Four cross frames stiffen each vehicle's welded hull where its track frames are attached, so 200 are needed a year. A frame stands inside a tub of 3 mm sheet, 280 mm wide inside, with 4 mm corner radii. From the inside floor, the track frame's bosses pull on the walls at 72 mm, the walls end at 149 mm, and a battery tray or pump shelf rests on three of the frames at 22 mm, and is welded to them. That tray is 208 mm wide at the frames and its battery stands up between the walls. In the worst case, with the laden vehicle balanced on one log, a boss brings up to 680 N at 143 mm outside the wall, or 97 N m, on each side. Bilge water must run past along the keel and in both corners.

The battery rules out a full bulkhead, so the frame is a U: a 22 mm deep foot that carries the tray, and two legs 28 mm wide up to the top of the walls. The legs stand 224 mm apart, which clears the 208 mm tray.

It is laser-cut from 8 mm 5052-H32 and welded in. A leg alone would see 97,000 / (8 × 28² / 6) = 93 MPa; the tub's skin, welded to it, acts as a flange and takes off over 40%.

A half-round of 8 mm radius at the keel lets water through and leaves 14 mm of foot. With a 60 mm strip of skin as the other flange, the stress at its upper edge is 97,000 × 17.2 / 20,800 = 80 MPa, against a yield near 190 MPa away from the welds. Beside a weld the yield can fall to about 90 MPa, and this edge carries the tray's welds and lies only 22 mm above the floor's. A 6 mm plate is therefore too weak: it sees 97,000 × 18.2 / 17,000 = 104 MPa, some 15% over that yield. The 8 mm plate stays 11% under it, for 70 g more a frame. That leaves little in hand, so this load case is still to be tested. The lower corners are cut off by 8 mm, which clears the tub's bends and drains them. The inner corners have 3 mm radii.

The plate is centred on its bosses, so each face stands 4 mm from their middle, where a 6 mm plate's would stand 3 mm. The drive doubler, a second wall from the last frame to the stern, is welded against that frame's rear face. Its designer is asked to make it 1 mm shorter at the front.

The model, in build123d:

```python
"""Hull frame. One stands behind each pair of bosses; bilge water passes at its corners and keel.
x points to the vehicle's left, and the tub's inside floor lies at z = 215."""

from build123d import *

SHEET = 3
TUB_X = 143
BELLY_Z = 212
STEP_Z = 364
FRAME_T, FRAME_WEB, FRAME_Z = 8, 28, 237


def both_sides(half):
    """A closed outline from its left half."""
    return [*half, *[(-x, y) for x, y in reversed(half)]]


x, z = TUB_X - SHEET, BELLY_Z + SHEET
with BuildPart() as frame:
    with BuildSketch(Plane.XZ) as shape:
        Polygon(*both_sides([(x - 8, z), (x, z + 8), (x, STEP_Z), (x - FRAME_WEB, STEP_Z), (x - FRAME_WEB, FRAME_Z)]), align=None)
        fillet(shape.vertices().filter_by(lambda v: abs(v.Y - FRAME_Z) < 0.01), 3)
        with Locations((0, z)):
            Circle(8, mode=Mode.SUBTRACT)
    extrude(amount=FRAME_T / 2, both=True)

result = frame.part
```
